A fan module must lock itself into its bay and let go under a thumb force of 10 N or less. This part does both, and 100,000 are needed a year. Datums are the module's face and a flat pad inside its right wall. The pad, centred 32 mm back, takes two 2 mm rivets 6.5 mm apart in height. The wall's outer face lies 2 mm outside the pad; its two slots, 7 mm above and below centre, run from 5 to 13.5 mm back. The bay's wall is 0.65 mm further out, with a locking edge 5.4 mm back. Three ports in the face, 3.7 mm high at 4.7 mm pitch, span 0.5 to 3.7 mm inward of the pad. The thumb piece, pressed 6.6 mm ahead of the face, has two barbs 1.2 mm wide that end 5.8 mm ahead. The locked module is pulled with 100 N.

One leaf of full-hard 301 stainless, 0.5 mm thick and 9.5 mm wide, serves as spring, catch and thumb lever. I estimate 7 N to release it. Force rises with the cube of thickness, so 0.6 mm strip would need 7 x 1.2³ = 12 N for the same travel, over the limit. The foot widens to 16 mm, which holds the stress across the rivet holes to 7 x 38.6 / (11.8 x 0.5² / 6) ≈ 550 MPa.

Two catches fold up from the blade's edges on a 2 mm radius, four thicknesses, so that hard strip does not crack. They stand 2.2 mm out of the wall when free. A ramp behind lets the bay push them in, and a square face in front holds.

The end splits into three 3.2 mm tines, one to a port. The ports' outer edges preload them by 0.5 mm. Notches in the outer two take the thumb piece's barbs. A progressive die makes it.

The model, in FreeCAD:

```python
"""Latch spring. y = 0 is the blade's outer face."""

import math

import FreeCAD as App
import Part
from FreeCAD import Vector

T = 0.8
WIDTH = 48.6
HEIGHT = 41.6
MID = HEIGHT / 2
SPRING_T, SPRING_W, SPRING_R, SPRING_FOOT_W, SPRING_FOOT_L = 0.5, 9.5, 2, 16, 7  # full-hard strip
PAD_X = -32
PAD_H = 1.2
PAD_RIVET_PITCH = 6.5
SPRING_REAR = PAD_X - SPRING_FOOT_L / 2
RIVET_HOLE = 2.1
SPRING_Y = WIDTH - T - PAD_H
CATCH_X = -6
CATCH_L = 7
CATCH_LAND = 1.5
CATCH_OUT = 2.2
CATCH_Z = SPRING_W / 2 + SPRING_R + SPRING_T / 2
TINE_W, TINE_PITCH, TINE_ROOT, TINE_TIP = 3.2, 4.7, -2.4, 7.9
FORK_W = 2 * TINE_PITCH + TINE_W
BARB_X = 5.8
BARB_L = 1.8
BARB_W = 1.2
BARB_PLAY = 0.15
PAD_RIVETS = [(PAD_X, MID + s * PAD_RIVET_PITCH / 2) for s in (-1, 1)]
CATCH = [(CATCH_X - CATCH_L, SPRING_Y + SPRING_R), (CATCH_X - CATCH_LAND, WIDTH + CATCH_OUT, 1),
         (CATCH_X, WIDTH + CATCH_OUT, 0.3), (CATCH_X, SPRING_Y + SPRING_R)]


def outline(corners):
    """A face with straight sides and rounded corners."""
    points = [Vector(c[0], c[1], 0) for c in corners]
    edges, ends = [], []
    for i, corner in enumerate(corners):
        p = points[i]
        if len(corner) == 2:
            ends.append((p, p))
            continue
        r = corner[2]
        a = (points[i - 1] - p).normalize()
        b = (points[(i + 1) % len(points)] - p).normalize()
        angle = a.getAngle(b) / 2
        start, end = p + a * (r / math.tan(angle)), p + b * (r / math.tan(angle))
        middle = p + (a + b).normalize() * (r / math.sin(angle) - r)
        edges.append(Part.Arc(start, middle, end).toShape())
        ends.append((start, end))
    for i in range(len(ends)):
        edges.append(Part.LineSegment(ends[i - 1][1], ends[i][0]).toShape())
    return Part.Face(Part.Wire(Part.sortEdges(edges)[0]))


def bend(centre, length, r, t):
    """A quarter turn of sheet about centre (y, z), from the direction -y to the direction +z."""
    y, z = centre
    k = math.sqrt(0.5)
    outer = Part.Arc(Vector(0, y - r - t, z), Vector(0, y - k * (r + t), z + k * (r + t)), Vector(0, y, z + r + t))
    inner = Part.Arc(Vector(0, y, z + r), Vector(0, y - k * r, z + k * r), Vector(0, y - r, z))
    wire = Part.Wire([
        outer.toShape(),
        Part.makeLine(Vector(0, y, z + r + t), Vector(0, y, z + r)),
        inner.toShape(),
        Part.makeLine(Vector(0, y - r, z), Vector(0, y - r - t, z)),
    ])
    return Part.Face(wire).extrude(Vector(length, 0, 0))


def tine_slot(z):
    """The slot between two tines, with a round root and open at the tip."""
    r = (TINE_PITCH - TINE_W) / 2
    x, tip = TINE_ROOT + r, TINE_TIP + r
    root = Part.Arc(Vector(x, 0, z + r), Vector(TINE_ROOT, 0, z), Vector(x, 0, z - r))
    sides = Part.makePolygon([Vector(x, 0, z - r), Vector(tip, 0, z - r), Vector(tip, 0, z + r), Vector(x, 0, z + r)])
    return Part.Face(Part.Wire([root.toShape()] + sides.Edges)).extrude(Vector(0, -SPRING_T, 0))


def spring_outline():
    """Half of the latch spring's blade, from its rear end to its tip, in two runs either side of the catch."""
    edge, fork, foot = SPRING_W / 2, FORK_W / 2, SPRING_REAR + SPRING_FOOT_L
    a, b, notch = BARB_X - BARB_L - BARB_PLAY, BARB_X + BARB_PLAY, fork - BARB_W - BARB_PLAY
    return [[(SPRING_REAR, SPRING_FOOT_W / 2, 1), (foot, SPRING_FOOT_W / 2, 2), (foot + SPRING_FOOT_L, edge, 2), (CATCH_X - CATCH_L, edge)],
            [(CATCH_X, edge), (TINE_ROOT - 1, fork, 1), (a, fork, 0.3), (a, notch, 0.3), (b, notch, 0.3), (b, fork, 0.3), (TINE_TIP, fork, 0.5)]]


half = sum(spring_outline(), [])
rivet_holes = [
    Part.makeCylinder(RIVET_HOLE / 2, SPRING_T, Vector(x, 0, z - MID), Vector(0, -1, 0))
    for x, z in PAD_RIVETS
]
tine_slots = [tine_slot(s * TINE_PITCH / 2) for s in (-1, 1)]
spring = (
    outline(half + [(u, -v, *r) for u, v, *r in reversed(half)])
    .rotated(Vector(0, 0, 0), Vector(1, 0, 0), 90)
    .extrude(Vector(0, -SPRING_T, 0))
    .cut(rivet_holes + tine_slots)
)

catch = (
    outline(CATCH)
    .translated(Vector(0, -SPRING_Y, CATCH_Z - SPRING_T / 2))
    .extrude(Vector(0, 0, SPRING_T))
    .fuse(bend((SPRING_R, SPRING_W / 2), CATCH_L, SPRING_R, SPRING_T).translated(Vector(CATCH_X - CATCH_L, 0, 0)))
)

result = spring.fuse([catch, catch.mirror(Vector(0, 0, 0), Vector(0, 0, 1))]).removeSplitter()
Part.show(result)
```
